- Joins a round glass pane to the steel frame of a vacuum window, and keeps the frame's movement away from the glass.
- Zero height is the frame's sealing face; heights run outward.
- Pane: sealing borosilicate, 142 mm across and 12 thick, from 1 to 13 high. Its lower edge is rounded to 1.2. It needs support from below, and at least 120 of clear view.
- Frame: a lip that ends at 12, with a step 150 across at a height of 11.2, and a bore of 148.8 below it. The frame's air face is at 22; stay under it.
- Air presses the pane inward with 1.6 kN.
- At 200 °C the steel outgrows the glass by 0.16 a side.
- Both joints hold ultra-high vacuum without rubber or plastic, and no gas may be trapped.
- One per chamber, 25 chambers a year.

Kovar expands nearly as the sealing glass does, so the pane can be fused straight to it. The steel frame's 0.16 mm must then be taken up by the sleeve's shape.

It is a U in section, upside down. One wall rises along the pane, folds over at 21.5 and comes down as a skirt to the frame's step. Above the glass 6.5 mm of wall stands free, and above the lip 7.5 of skirt. These lengths bend instead of pulling on the pane.

The wall is 0.6 throughout, since the sleeve is spun from one disc. Above the pane it has π x 142.6 x 0.6 = 269 mm², so 1.6 kN pulls with 6 MPa. The middles of the two walls stand 3.4 mm apart, so the load also bends them, by half of that: 1600 / (π x 146) x 1.7 = 5.9 N mm on each mm of rim. Over 0.6² / 6 = 0.06 this adds 99 MPa, which makes 105 from the air. The bake's 0.16 mm bends them further. All this bending must be tested.

A ledge under the pane's rim supports it and leaves 136 clear. Its 1.2 bend matches the glass. The 2.8 mm space between the walls opens downward into the chamber, so it pumps out freely.

The part in CadQuery (millimetres):

```python
"""Window sleeve. Two upright walls carry the air's 1.6 kN along their length, with 105 MPa at most. At 200 C the flange outgrows the pane by 0.16 a side, which the fold keeps from the glass."""

import cadquery as cq

VIEW_LIP_Z = 12
WINDOW_D = 142
WINDOW_Z = 1
SLEEVE_D, SLEEVE_TOP, SLEEVE_WALL, SLEEVE_BEND, SLEEVE_LAP = 150, 21.5, 0.6, 1.2, 0.8
SLEEVE_LEDGE = 136  # the clear view; the pane's rim lies on this ledge
SLEEVE_FOOT = VIEW_LIP_Z - SLEEVE_LAP

wall, skirt = WINDOW_D / 2, SLEEVE_D / 2
fold = SLEEVE_TOP - (skirt - wall) / 2


def sleeve_inside(start):
    """The sleeve's air side, from that diameter outward: ledge, wall, fold and skirt."""
    return (
        cq.Workplane("XZ")
        .moveTo(start / 2, WINDOW_Z)
        .lineTo(wall - SLEEVE_BEND, WINDOW_Z)
        .tangentArcPoint((wall, WINDOW_Z + SLEEVE_BEND), relative=False)
        .lineTo(wall, fold)
        .threePointArc(((wall + skirt) / 2, SLEEVE_TOP), (skirt, fold))
        .lineTo(skirt, SLEEVE_FOOT)
    )


result = (
    sleeve_inside(SLEEVE_LEDGE)
    .lineTo(skirt - SLEEVE_WALL, SLEEVE_FOOT)
    .lineTo(skirt - SLEEVE_WALL, fold)
    .threePointArc(((wall + skirt) / 2, SLEEVE_TOP - SLEEVE_WALL), (wall + SLEEVE_WALL, fold))
    .lineTo(wall + SLEEVE_WALL, WINDOW_Z + SLEEVE_BEND)
    .tangentArcPoint((wall - SLEEVE_BEND, WINDOW_Z - SLEEVE_WALL), relative=False)
    .lineTo(SLEEVE_LEDGE / 2, WINDOW_Z - SLEEVE_WALL)
    .close()
    .revolve(360, (0, 0, 0), (0, 1, 0))
)
```
